Lower shell of a pool cleaner, with its suction inlet. Datum: floor level, under the inlet's axis; x to the left, y rearward.
- Inlet: 57 mm bore. A suction tube slips over its top, from 78 to 92 mm up; its bore narrows upward from 62.5 to 62.1 mm.
- Upper shell: meets the base at 86 mm. Its rim has a rebate 1.3 mm inside the skin, 2.8 mm deep.
- Frame: rests at 54 mm on four points, (-8, -69), (44, -29), (-37, 86), (51, 103), with 4.2 mm thread-forming screws.
- Two water chambers, undersides at 30 mm, reach into the inlet from front and rear, each 24 mm wide, to 17 mm from its axis. They carry the jets; above each, a retainer closes the slot in the inlet's wall. The rear chamber has two pegs below, 3.9 mm across and 3 mm long, at (-10, 79) and (40, 67).
- Ballast bar: 31.75 mm across, along x from -62 to -26, at y 117, height 51. A rib of the frame ends 0.3 mm above it and keeps it down.
- Wheels: inner faces at x -76 and 80. Right hubs 34 mm across, 90 mm up, at y -74 and 122; left bearing boss 28 mm across, at y 43.
- Floor fittings stand 10 mm proud.
- Chlorine, sun; must drain. 30,000 a year.

The shell has to carry a frame, guide leaves and survive sun, so it is one ASA moulding with a 2.5 mm wall, drawn straight up and down.

The belly lies 13 mm above the floor, clear of the 10 mm fittings. The inlet flares to a bell there. Two slots in the throat's wall let the water chambers in from above, and a ramp under each leads debris past it. The ramps are hollowed from above to keep their walls thin.

Four posts rise to the frame's screws, with drafted blind pilot holes. Ribs form a cradle for the ballast, which lies in it without screws. A tongue 1 mm thick and 2.5 mm high stands round most of the rim and locates the upper shell with 0.15 mm of play. Notches in the rim clear the hubs and the boss.

Six slots of 26 x 3 mm drain the belly. They run along the draw, so they need no slides.

The model, in build123d:

```python
"""Base. The origin lies at floor level, 23 mm behind the inlet's axis."""

import functools
import math
from build123d import *

WALL = 2.5
DRAFT = 0.6
CORNER_R, ROOT_R = 1.2, 0.6  # inside corners between walls, and at the roots of ribs
PILOT_D = 3.3
BOSS_D = 9
TYRE_R = 90
AXLE_Z = TYRE_R
SHAFT_Y = 20
BELT_PITCH = 5.08
PULLEY_TEETH = 19
LONG_BELT_TEETH, SHORT_BELT_TEETH = 65, 50
FRONT_Y = SHAFT_Y - (LONG_BELT_TEETH - PULLEY_TEETH) * BELT_PITCH / 2
REAR_Y = SHAFT_Y + (SHORT_BELT_TEETH - PULLEY_TEETH) * BELT_PITCH / 2
SEAM_Z, HULL_RIGHT, HULL_LEFT, TAIL_Y = 86, -74.5, 78.5, 144
HULL_X = (-80, -40, 0, 40, 84)  # stations of the rows below, each from nose to tail as (y, z)
BELLY = (
    ((-133, 86), (-130, 67), (-120, 48), (-100, 32), (-64, 19), (0, 15), (55, 23), (108, 37), (155, 66)),
    ((-130, 86), (-126, 64), (-115, 43), (-94, 27), (-59, 16), (0, 13), (55, 20), (108, 31), (155, 58)),
    ((-118, 86), (-114, 63), (-103, 41), (-84, 25), (-53, 15), (2, 13), (55, 19), (108, 29), (155, 56)),
    ((-98, 86), (-94, 62), (-84, 40), (-68, 24), (-42, 15), (8, 13), (57, 20), (108, 32), (155, 60)),
    ((-70, 86), (-66, 62), (-58, 41), (-45, 26), (-24, 17), (16, 15), (60, 24), (108, 42), (155, 70)))
HULL_STEPS = (0, 1, 2, 3.1, 4.7, 7, 9.6, 11.8, 13.8)
HOOD_PLAN = ((HULL_RIGHT, -150), (HULL_LEFT, -150), (HULL_LEFT, 90), (24, 128), (-24, 132), (HULL_RIGHT, 124))
BELLY_PLAN = (*HOOD_PLAN[:3], (30.3, 123.6), (28.5, TAIL_Y), (-28.5, TAIL_Y), (-29.6, 131.1), HOOD_PLAN[-1])
HOOD_EDGE_R = 5
HUB_NOTCH_R, BOSS_NOTCH_R = 19.2, 15
TAIL_ROOM_Y = 129.5  # where the base narrows to its tail
LIP_INSET = 1.45
LIP_H = 2.5
DRAINS, DRAIN_L, DRAIN_W = ((-54, -8), (-47, -8), (-30, 22), (30, 22), (47, -8), (54, -8)), 26, 3
THROAT_Y, THROAT_R, THROAT_WAIST_Z, THROAT_TOP = -23, 28.5, 28, 92
WELL_Z = 54
WELLS = ((-8, -92), (44, -52), (-37, 63), (51, 80))
WEIGHT_D, WEIGHT_L, WEIGHT_AT = 31.75, 36, (-62, 94, 51)  # under water it balances the float, so that all three wheels bear
DUCT_Z0 = 32
DUCT_WALL = 2
TONGUE_HALF = 12
TONGUE_R = 17
PEGS = ((-10, 56), (40, 44))
ALONG_X = Plane.YZ  # a piece's z lies along the product's x
REARWARD = Plane(origin=(0, 0, 0), x_dir=(1, 0, 0), z_dir=(0, 1, 0))


def lean(height, angle=DRAFT):
    return height * math.tan(math.radians(angle))


def outline(*runs):
    """A closed face through points; a list of points among them is a smooth curve, and a point's third number is the radius of its corner."""
    ends = [(r[0], r[-1]) if isinstance(r, list) else (r[:2], r[:2]) for r in runs]
    with BuildSketch() as face:
        with BuildLine():
            for run, (_, end), (start, _) in zip(runs, ends, ends[1:] + ends[:1]):
                if isinstance(run, list):
                    Spline(*run)
                if math.dist(end, start) > 1e-6:
                    Line(end, start)
        make_face()
        for x, y, radius in (r for r in runs if isinstance(r, tuple) and len(r) == 3):
            fillet(face.vertices().sort_by_distance((x, y))[0], radius)
    return face.sketch


def rounded(points, radius):
    with BuildSketch() as face:
        Polygon(*points, align=None)
        fillet(face.vertices(), radius)
    return face.sketch


def disc(d, at=(0, 0)):
    return Pos(*at) * Face(Wire.make_circle(d / 2))


def oblong(x0, x1, y0, y1):
    return outline((x0, y0), (x1, y0), (x1, y1), (x0, y1))


def slot(length, width, at=(0, 0), angle=0):
    with BuildSketch() as face:
        with Locations(at):
            SlotOverall(length, width, rotation=angle)
    return face.sketch


def turned(*profile, on=Plane.XY, mode=Mode.ADD):
    """Revolves a profile of (radius, height) about the z axis of a plane."""
    on = Plane(on) if isinstance(on, Location) else on
    return revolve(Plane(on.origin, on.x_dir, -on.y_dir) * outline(*profile), Axis(on.origin, on.z_dir), mode=mode)


def raised(face, start, end, taper=0, on=Plane.XY, mode=Mode.ADD):
    """Extrudes a face between two levels of a plane; with a taper it narrows toward the end."""
    return extrude(on.offset(start) * face, amount=abs(end - start), dir=on.z_dir * math.copysign(1, end - start), taper=taper, mode=mode)


def normals(points):
    """Unit normals to the right of a run of points."""
    out = []
    for k, point in enumerate(points):
        before, here, after = Vector(*points[max(k - 1, 0)]), Vector(*point), Vector(*points[min(k + 1, len(points) - 1)])
        way = sum((v.normalized() / v.length for v in (here - before, after - here) if v.length), Vector()).normalized()
        out.append((way.Y, -way.X))
    return out


def mirrored(half):
    return [*half, *((-x, y) for x, y in reversed(half))]


def hull(rows, plan, up, inset):
    """The hood (up = 1) or the belly (up = -1), as a solid that lies by inset inside the skin."""
    with BuildPart() as body:
        for k, (x, row) in enumerate(zip(HULL_X, rows)):
            a, b, points = max(k - 1, 0), min(k + 1, len(rows) - 1), []
            for i, (p, n) in enumerate(zip(row, normals(row))):
                slope = sum((rows[b][i][j] - rows[a][i][j]) * n[j] for j in (0, 1)) / (HULL_X[b] - HULL_X[a])
                gap = up * inset * math.hypot(1, slope)
                points.append(Vector(p[0] + gap * n[0], p[1] + gap * n[1]))
            points[0] = Vector(points[0].X, SEAM_Z - up * (inset > 0))
            with BuildSketch(Plane.YZ.offset(x)):
                with BuildLine():
                    add(Edge.make_spline(points, [Vector(0.8, up * 18), (points[-1] - points[-2]) / 2], parameters=list(HULL_STEPS), scale=False))
                    Polyline(points[-1], (points[-1].X, points[0].Y), points[0])
                make_face()
        loft()
        with BuildSketch(mode=Mode.PRIVATE) as sides:
            Polygon(*plan, align=None)
            if inset:
                offset(amount=-inset, kind=Kind.INTERSECTION)
            fillet([v for v in sides.vertices() if abs(v.X) > 50 and v.Y > 0], 9 - inset)
        raised(sides.sketch, SEAM_Z - 2 * up, SEAM_Z + 90 * up, 1.5, mode=Mode.INTERSECT)
        boxes = [(e, e.bounding_box()) for e in body.edges()]
        upright = lambda b: b.size.Y < 10 and b.size.X < 10 and b.size.Z > 12
        fillet([e for e, b in boxes if b.size.Z > 0.01 and not upright(b) and (up > 0 or b.size.Y > 100)], HOOD_EDGE_R - inset)
    return body.part


@functools.cache
def base_body(inset):
    return hull(BELLY, BELLY_PLAN, -1, inset)


NOTCHES = ((FRONT_Y, HUB_NOTCH_R, -82, -69.5), (REAR_Y, HUB_NOTCH_R, -82, -69.5), (SHAFT_Y, BOSS_NOTCH_R, 73.5, 86))


def seam_plan(inset, gap):
    """What lies by inset inside the seam of the shells, less the tail and the gates, which it clears by a gap."""
    with BuildSketch() as face:
        add(Pos(0, 0, -SEAM_Z) * base_body(inset).split(Plane.XY.offset(SEAM_Z), Keep.BOTTOM).faces().sort_by(Axis.Z)[-1])
        add(oblong(-36 - gap, 38 + gap, 100, TAIL_Y), mode=Mode.SUBTRACT)
        add(oblong(HULL_RIGHT, HULL_RIGHT + 8, SHAFT_Y - 14 - gap, SHAFT_Y + 14 + gap), mode=Mode.SUBTRACT)
    return face.sketch


THROAT = Plane.XY.shift_origin((0, THROAT_Y, 0))
BELL = [(40, 11), (34, 15), (30, 21), (THROAT_R, THROAT_WAIST_Z)]


def throat_slot():
    """The two slots in which the jets and their retainers stand, seen from behind."""
    half, floor = TONGUE_HALF + 0.2, DUCT_Z0 - DUCT_WALL
    return outline(*mirrored(((half, -floor), (half + lean(70), -floor - 70))))


def throat_wall():
    return (THROAT_R, THROAT_WAIST_Z), (THROAT_R + 0.7, THROAT_TOP), (THROAT_R + 2.4, THROAT_TOP), (THROAT_R + 3.1, THROAT_WAIST_Z)


def base_notches(mode):
    return [raised(disc(2 * r, (y, AXLE_Z)), x0, x1, on=ALONG_X, mode=mode) for y, r, x0, x1 in NOTCHES]


def ramp(side, wall):
    """The ramp that leads debris past the jets on one side of the throat, or with a wall the hollow in it."""
    floor = DUCT_Z0 - DUCT_WALL
    levels = ((17, 33, 34, 5), (THROAT_WAIST_Z, TONGUE_R, 31, TONGUE_HALF), (floor, TONGUE_R + 0.1, 31, TONGUE_HALF - 0.1))  # height, inner and outer reach, half width
    if wall:
        levels = ((22, 28.3, 29.4, 4.5), (floor + 1, TONGUE_R + 1, 29.6, 9))
    with BuildPart() as body:
        for z, near, far, half in levels:
            with BuildSketch(THROAT.offset(z)):
                add(rounded(((-half, side * near), (half, side * near), (half, side * far), (-half, side * far))[::side], min(4 - wall, (far - near) / 2.2)))
        loft(ruled=True)
    return body.part


def drain_slots(mode):
    return [raised(slot(DRAIN_L, DRAIN_W, at, 90), 22, 10, 1, mode=mode) for at in DRAINS]


x0, y0, z0 = WEIGHT_AT
floor = DUCT_Z0 - DUCT_WALL
with BuildPart() as fittings:
    turned((0, 8), (44, 8), [(42, 13.5), (36, 17), (32.8, 22), throat_wall()[3]], throat_wall()[2], (0, THROAT_TOP), on=THROAT)
    raised(throat_slot(), -70, 20, on=REARWARD, mode=Mode.SUBTRACT)
    for at in WELLS:
        raised(disc(BOSS_D + 0.4, at), 8, WELL_Z, DRAFT)
    for at in PEGS:
        raised(disc(8.4, at), 8, floor, DRAFT)
    raised(oblong(-10, 10, -69, -67), 8, floor, DRAFT)
    for x in (x0 + 10, x0 + WEIGHT_L - 10):  # cradle of the weight
        raised(oblong(x - 1.2, x + 1.2, y0 - WEIGHT_D / 2 - 3, y0 + WEIGHT_D / 2 + 3), 8, z0 - 2, DRAFT)
    for x in (x0 - 1.6, x0 + WEIGHT_L + 1.6):
        raised(oblong(x - 1.2, x + 1.2, y0 - 8, y0 + 8), 8, z0 - 2, DRAFT)
    raised(disc(WEIGHT_D + 0.1, (y0, z0)), x0 - 0.4, x0 + WEIGHT_L + 0.4, on=ALONG_X, mode=Mode.SUBTRACT)
    for x, row in zip(HULL_X[1:4], BELLY[1:4]):
        raised(oblong(x - 1.1, x + 1.1, row[0][0] - 3, row[0][0] + 6.6), 50, SEAM_Z, DRAFT)
    add(base_body(WALL / 2), mode=Mode.INTERSECT)
    raised(oblong(-60, 60, -70, 30), SEAM_Z, THROAT_TOP + 5, mode=Mode.SUBTRACT)
    turned((0, SEAM_Z - 5), (THROAT_R + 2.4 + 0.7 * 11 / 64, SEAM_Z - 5), throat_wall()[2], (0, THROAT_TOP), on=THROAT)
    raised(throat_slot(), -70, 20, on=REARWARD, mode=Mode.SUBTRACT)
tail_room, main_room = base_body(WALL).split(REARWARD.offset(TAIL_ROOM_Y), Keep.BOTH)
with BuildPart() as tail:
    add(tail_room)
    fillet([e for e in tail.edges() if e.center().Y > TAIL_ROOM_Y + 1 and e.center().Z < SEAM_Z], CORNER_R)
with BuildPart() as part:
    add(base_body(0))
    fillet([e for e in part.edges() if e.bounding_box().size.Z > 30 and 120 < e.center().Y < 135 and abs(e.center().X) < 32], CORNER_R)
    add(main_room, mode=Mode.SUBTRACT)
    add(tail.part, mode=Mode.SUBTRACT)
    for fitting in fittings.solids():
        add(fitting)
        fillet([e for e in part.edges(Select.NEW) if e.center().Z < SEAM_Z - 1], CORNER_R if fitting.bounding_box().max.Z > SEAM_Z + 1 else ROOT_R)
    raised(seam_plan(LIP_INSET, 0.5) - seam_plan(WALL - 0.05, 0), SEAM_Z, SEAM_Z + LIP_H)
    turned((0, 8), (BELL[0][0], 8), BELL, throat_wall()[1], (THROAT_R + 0.7, THROAT_TOP + 1), (0, THROAT_TOP + 1), on=THROAT, mode=Mode.SUBTRACT)
    for side in (1, -1):
        add(ramp(side, 0))
        add(ramp(side, 2), mode=Mode.SUBTRACT)
    drain_slots(Mode.SUBTRACT)
    for at, depth in zip(WELLS, (22, 32, 28, 24)):
        raised(disc(PILOT_D + 0.15, at), WELL_Z, WELL_Z - depth, DRAFT, mode=Mode.SUBTRACT)
    for at in PEGS:
        raised(disc(4.1, at), floor, floor - 7, mode=Mode.SUBTRACT)
    base_notches(Mode.SUBTRACT)

result = part.part
```
